An operator changes the evaporator's crucible pocket with a knob on the cabinet's side. We need the shaft from that knob to the gearbox under the turret.

Measure along the axis from the end of the gearbox's own 8 mm shaft:
- coupling, bore 8, reaching to 16, with an M4 set screw at 8.5
- detent disc, bore 8, from 212 to 229, set screw at 218
- fixed bronze bush, bore 8.1, from 229 to 242
- cabinet skin with a 12 hole, outer face at 271
- knob, blind bore 8 from 275 to 285, set screw at 280

All the set screws come from the same side, and the disc's four holes must stay in step with the turret. The shaft goes in from outside, through the bush, and comes out the same way.

Hand torque is up to 1 N m. Pockets sit 36 from the turret's axis and must stop within 1 mm. Dry room air; 25 a year.

All the bores are 8, so bright 304 bar of that size serves as it comes, faced at both ends and never painted or plated. It is 283 long: it starts 2 clear of the gearbox's shaft and ends on the floor of the knob's bore.

The disc that holds the position is far from the gearbox, so twist matters more than strength. Over the 209 between their screws, 1 N m turns the shaft by 1000 × 209 / (77,000 × 402) = 0.0068 rad. At a pocket that is 0.24 mm, within the 1 allowed. The shear stress is only about 10 MPa.

Each set screw bears on a flat 0.5 deep. The mark it leaves then stays below the round, and the shaft still slides out through a bush with 0.1 of play. The three flats lie in one line, which keeps the disc in step with the turret. They are 8 or 9 long, so the parts can shift a little along the shaft. Both ends have a 0.5 chamfer to find the bores.

The part in FreeCAD (millimetres):

```python
"""Knob shaft. Its inner end lies on z = 0, 2 past the end of the gearbox's own shaft, so every place here is 2 less than in the brief."""

import FreeCAD as App
import Part
from FreeCAD import Vector

CAB_W = 1092
FRAME_X = 517
JAR_X = 230

FLAT = 0.5


def shaft_flat(d, start, end):
    """The flat for a set screw, on the side toward +x."""
    return Part.makeBox(2, d, end - start, Vector(d / 2 - FLAT, -d / 2, start))


def plain_rod(d, length, flats=()):
    rod = Part.makeCylinder(d / 2, length)
    rod = rod.makeChamfer(0.5, [e for e in rod.Edges if isinstance(e.Curve, Part.Circle)])
    for start, end in flats:
        rod = rod.cut(shaft_flat(d, start, end))
    return rod


SHAFT_D = 8
GEARBOX_SHAFT_L = 45
INDEX_RAIL_T = 12
DETENT_GAP = 1
INDEX_KNOB_X = CAB_W / 2 + 4

start = JAR_X + GEARBOX_SHAFT_L + 2
length, detent = INDEX_KNOB_X + 10 - start, FRAME_X - INDEX_RAIL_T - DETENT_GAP - 11 - start

result = plain_rod(SHAFT_D, length, [(2, 11), (detent - 4, detent + 4), (length - 9, length - 1)])
Part.show(result)
```
